A robot's wrist housing bends between two fork legs 76 mm apart, holds the tool's motor inside, and takes 90 N at a tool face 89 mm ahead of the bend axis and 23 N·m of drive. From the point where bend and tool axes cross, the bend reducer's output face, 54 mm across, is 31 mm to one side, with a 36 mm spigot, eight M3 threads on a 44 mm circle and a 3 mm dowel hole; a cable ring with a 62 mm flange and six M3 screws on a 56 mm circle seats 34 mm to the other, and the tool drive seats 47 mm ahead, with a 58 mm spigot and eight M3 screws on a 65 mm circle. With the wrist straight, a 6 mm gauge pin for the bend's zero comes through the leg on the cable ring's side, 35.2 mm ahead of the crossing and 29.6 mm above it. The motor, 40 mm square, reaches 60.5 mm behind the crossing and needs slack cable beside it, the fork's wall stands 86 mm behind, IP65 applies, and 300 a year are made.

The housing is a closed box round a motor with three machined mouths, so it is sand cast in A356 round one core, heat treated to T6 to bear its screws' preload, and then cut from both sides and the front.

- The box is 72 mm wide, 2 mm clear of each leg, and the round collar in front nearly 73 mm. Walls are 4.5 mm.
- The back ends 68 mm from the crossing, and the corners are rounded so that it sweeps about 77 mm, inside the fork's 86.
- The belly reaches down 51 mm, against 44 mm above. That extra room holds the slack cable.
- The reducer's wall is 8 mm thick. Its screws hold by friction: 8 × 3.2 kN × 0.15 × 22 mm = 84 N·m, against 23.
- Those screws go in from inside. The cable ring's mouth is opened to 50.4 mm, so a driver reaches their heads, which span 49.5 mm.
- The front bore is 58 mm and 17 mm deep, to guide the tool drive before its M3 screws hold it.
- A boss inside takes an earth screw.

CAD program (FreeCAD, mm):

```python
"""Wrist."""

import math
import FreeCAD as App
import Part
from FreeCAD import Vector

DRAFT = 1.5
STOCK = 2
LEAD_IN = 0.5
WRIST_FRONT, WRIST_TAIL, WRIST_HALF, WRIST_TOP, WRIST_BELLY = -47, 68, 36, 44, -51
DOWEL_3 = 3
BEND_OUT_D = 54
BEND_OUT_BOLTS = 44
BEND_SPIGOT = 36
ZERO_PIN = 6
ZERO_5 = (46, 140)
EARTH_TAP = 6
BEND_FACE = -31
BEND_WALL = -23
RING_FLANGE = 62
RING_BOLTS = 56
RING_SEAT = 34
NOSE_NECK = 58
NOSE_BOLTS = 65
PITCH = {2.5: 0.45, 3: 0.5, 4: 0.7, 5: 0.8, 6: 1, 8: 1.25, 10: 1.5}
CLEAR = {2.5: 2.9, 3: 3.4, 4: 4.5, 5: 5.5, 6: 6.6, 8: 9, 10: 11}
PIN_PRESS = 0.03


def across(y, way=-1):
    """The plane at y that looks along way * Y; its x is X."""
    return App.Placement(Vector(0, y, 0), App.Rotation(Vector(1, 0, 0), -90 * way))


def end_on(x, way=1):
    """The plane at x that looks along way * X; its y is Z."""
    return App.Placement(Vector(x, 0, 0), App.Rotation(Vector(0, way, 0), Vector(0, 0, 1), Vector(way, 0, 0), "ZXY"))


def polar(r, angle):
    return r * math.cos(math.radians(angle)), r * math.sin(math.radians(angle))


def ring(d, count, start=0):
    """Points on a bolt circle."""
    return [polar(d / 2, start + 360 * k / count) for k in range(count)]


def corners(w, h, centre=(0, 0)):
    return [(centre[0] + i * w / 2, centre[1] + j * h / 2) for i, j in ((-1, -1), (1, -1), (1, 1), (-1, 1))]


def band(circles, inset=0, z=0):
    """The wire of a band laid anticlockwise round circles (x, y, r), moved in by inset, at height z."""
    circles = [(Vector(x, y, z), r - inset) for x, y, r in circles]
    runs = []
    for (a, ra), (b, rb) in zip(circles, circles[1:] + circles[:1]):
        lean = math.degrees(math.asin((ra - rb) / (b - a).Length))
        way = App.Rotation(Vector(0, 0, 1), lean).multVec((b - a).normalize())
        out = Vector(way.y, -way.x, 0)
        runs.append((a + out * ra, b + out * rb, way, b, rb))
    edges = []
    for (start, end, way, centre, r), following in zip(runs, runs[1:] + runs[:1]):
        middle = centre + (way - following[2]).normalize() * r
        edges.append(Part.LineSegment(start, end).toShape())
        edges.append(Part.Arc(end, middle, following[0]).toShape())
    return Part.Wire(edges)


def rounded(points, inset=0):
    """The corner circles of an anticlockwise convex polygon (x, y, corner radius), moved in by inset."""
    circles = []
    for before, (x, y, r), after in zip(points[-1:] + points[:-1], points, points[1:] + points[:1]):
        here = Vector(x, y, 0)
        a = (here - Vector(before[0], before[1], 0)).normalize()
        b = (Vector(after[0], after[1], 0) - here).normalize()
        centre = here + Vector(-a.y - b.y, a.x + b.x, 0) * (r / (1 + a.dot(b)))
        circles.append((centre.x, centre.y, r - inset))
    return circles


def oblong(w, h, r, centre=(0, 0)):
    return [(x, y, r) for x, y in corners(w - 2 * r, h - 2 * r, centre)]


def seen_from_behind(spots):
    """Points in X and Z, for a plane that looks along +Y."""
    return [(x, -z) for x, z in spots]


def pillow(circles, half, edge, draft=DRAFT):
    """An outline in X and Z, raised with draft to both sides of the parting at y = 0, its far edges rounded."""
    inset = half * math.tan(math.radians(draft))
    raised = Part.makeLoft([band(circles), band(circles, inset, half)], True, True)
    rim = [e for e in raised.Edges if abs(e.CenterOfMass.z - half) < 1e-4]
    raised = raised.makeFillet(edge, rim)
    both = raised.fuse(raised.mirror(Vector(0, 0, 0), Vector(0, 0, 1)))
    return both.transformed(across(0).toMatrix())


def spun(profile, plane):
    """A solid of revolution about the plane's normal, from (radius, height)."""
    points = [Vector(r, 0, z) for r, z in profile]
    section = Part.Face(Part.makePolygon(points + points[:1]))
    return section.revolve(Vector(0, 0, 0), Vector(0, 0, 1), 360).transformed(plane.toMatrix())


def rod(plane, r, low, high):
    return Part.makeCylinder(r, high - low, Vector(0, 0, low)).transformed(plane.toMatrix())


def block(x0, x1, y0, y1, z0, z1):
    return Part.makeBox(x1 - x0, y1 - y0, z1 - z0, Vector(x0, y0, z0))


def prism(wire, plane, height):
    return Part.Face(wire).extrude(Vector(0, 0, height)).transformed(plane.toMatrix())


def holes(plane, spots, side):
    """What holes with this side, (radius, height) from the mouth down, take out of a piece."""
    profile = [(0, 0), *side, (0, side[-1][1])]
    return [spun(profile, plane * App.Placement(Vector(x, y, 0), App.Rotation())) for x, y in spots]


def drilled(plane, spots, d, depth, sink):
    return holes(plane, spots, [(sink[0] / 2, 0), (sink[0] / 2, -sink[1]), (d / 2, -sink[1]), (d / 2, -depth)])


def tapped(plane, spots, d, depth, blind=True):
    pilot, run_out = (d - PITCH[d]) / 2, 2.5 * PITCH[d]
    floor = [(pilot, -depth), (pilot, -depth - run_out)] if blind else []
    return holes(plane, spots, [(d / 2, 0), (d / 2, -depth), *floor])


def reamed(plane, spots, d, depth):
    return holes(plane, spots, [(d / 2, 0), (d / 2, -depth)])


def seat(plane, d, depth):
    """An H7 bore with a lead-in."""
    return holes(plane, [(0, 0)], [(d / 2 + LEAD_IN, 0), (d / 2, -LEAD_IN), (d / 2, -depth)])


def recess(plane, d, depth, spots=((0, 0),)):
    return holes(plane, spots, [(d / 2, 0), (d / 2, -depth)])


def wrist_side(inset=0):
    front = WRIST_FRONT + 3
    return rounded([(front, -37, 12), (-17, WRIST_BELLY, 40), (WRIST_TAIL - 8, WRIST_BELLY, 16), (WRIST_TAIL, -34, 16), (WRIST_TAIL, WRIST_TOP - 6, 14), (front, WRIST_TOP, 12)], inset)


def wrist_skin():
    skin = pillow(wrist_side(), WRIST_HALF, 9)
    skin = skin.fuse(spun([(0, WRIST_FRONT - STOCK - 1), (WRIST_HALF + 0.5, WRIST_FRONT - STOCK), (WRIST_HALF - 0.5, WRIST_FRONT + 18), (0, WRIST_FRONT + 18)], end_on(0)))
    for side in (1, -1):  # a lug above the nose, and one below
        skin = skin.fuse(pillow(oblong(9, 14, 3, (WRIST_FRONT + 9, side * (WRIST_TOP - 5))), 6, 1.5, 3))
    return skin.removeSplitter()


WRIST_EARTH = (-5, 25.5)
WRIST_HOLES = {
    "J5 output room": recess(across(-WRIST_HALF - 1), BEND_OUT_D + 1, WRIST_HALF + 1 + BEND_FACE),
    "J5 spigot seat": seat(across(BEND_FACE), BEND_SPIGOT, 9),
    "J5 output dowel": reamed(across(BEND_FACE), ring(BEND_OUT_BOLTS, 1), DOWEL_3 - PIN_PRESS, BEND_WALL - BEND_FACE),
    "ring seat": seat(across(WRIST_HALF + 0.5, 1), RING_FLANGE, WRIST_HALF + 0.5 - RING_SEAT),
    "driver way": recess(across(RING_SEAT, 1), 50.4, 8),
    "J5 zero": recess(across(WRIST_HALF + 0.5, 1), ZERO_PIN, 2.5, seen_from_behind([polar(*ZERO_5)])),
    "ring screws": tapped(across(RING_SEAT, 1), ring(RING_BOLTS, 6, 30), 3, 7, False),
    "J5 output screws": drilled(across(BEND_WALL, 1), ring(BEND_OUT_BOLTS, 8, 22.5), CLEAR[3], BEND_WALL - BEND_FACE, (6, 3.3)),
    "nose seat": seat(end_on(WRIST_FRONT, -1), NOSE_NECK, 17),
    "nose screws": tapped(end_on(WRIST_FRONT, -1), ring(NOSE_BOLTS, 8, 22.5), 3, 8),
    "earth screw": tapped(end_on(WRIST_EARTH[0], -1), [(0, WRIST_EARTH[1])], 4, EARTH_TAP),
}


def wrist_room():
    room = pillow(wrist_side(4.5), WRIST_HALF - 4.5, 4.5)
    room = room.cut([rod(across(0), 31, -BEND_WALL, 40), rod(across(0, 1), 32, 27, 40), block(-60, WRIST_FRONT + 12, -40, 40, -60, 60)])
    room = room.cut(prism(band([(0, WRIST_EARTH[1], 4.5), (0, WRIST_TOP, 4.5)]), end_on(WRIST_EARTH[0]), 10))
    room = room.fuse([rod(across(0), BEND_SPIGOT / 2 - STOCK, 0, 46), rod(across(0, 1), 23, 10, 46), rod(end_on(WRIST_FRONT), NOSE_NECK / 2 - STOCK, -12, 13)])
    return room.removeSplitter()


wrist = wrist_skin()
wrist = wrist.cut(block(-60, WRIST_FRONT, -60, 60, -60, 60))
wrist = wrist.cut(wrist_room())
wrist = wrist.cut([hole for group in WRIST_HOLES.values() for hole in group])

result = wrist.removeSplitter()
Part.show(result)
```
